- Seals five 11 mm rubber-jacketed cables where they enter a connector handle that must stand immersion to 1 m, about 10 kPa.
- It lies in a 55.4 mm bore and is put in through a 58 x 2 thread.
- In front it bears on a shelf with a 40 mm opening.
- Behind it a flat washer, 55 outside and 37 inside, is driven by a nut that stops with 8.55 mm left between washer and shelf.
- The cables come from terminals on a 36.5 mm circle and are gathered into a tight bundle behind the nut.
- Outdoor use; 5,000 a year.

Chloroprene stands weather, and at 40 Shore A it spreads under a hand-tightened nut. It is pressed in a mould with five pins.

I make it 10 mm thick, so the nut squeezes it 1.45 mm, or 14.5%. The rim is 55.5 mm, just tight in its bore. Over the 4 mm next to the shelf it tapers in by 2.4 mm, which helps it past the thread and gives the rubber somewhere to go.

The holes are 10 mm, so each is already stretched on its cable before the nut is turned. They lie on a 23.6 mm circle, between the wide ring of terminals and the tight bundle. That leaves 3.9 mm of rubber between holes and keeps the stretched cables inside the washer's 37 mm opening, where no edge can cut them.

The part in OpenSCAD (millimetres):

```openscad
// Grommet.

$fn = 96;

SEAL_BORE = 10; // stretches over the 11 mm jacket
POLES = [["PE", 180], ["L1", 108], ["L2", 36], ["L3", 324], ["N", 252]];
GROMMET_SEAT_D = 55.4;
GROMMET_T = 10;
GROMMET_HOLE_R = 11.8;

eps = 0.01;
r = (GROMMET_SEAT_D + 0.1) / 2;

module grommet() {
    difference() {
        rotate_extrude()
            polygon([[0, 0], [r, 0], [r, GROMMET_T - 4], [r - 2.4, GROMMET_T], [0, GROMMET_T]]);
        for (pole = POLES)
            rotate([0, 0, pole[1]])
                translate([GROMMET_HOLE_R, 0, -eps])
                    cylinder(d = SEAL_BORE, h = GROMMET_T + 2 * eps);
    }
}

grommet();
```
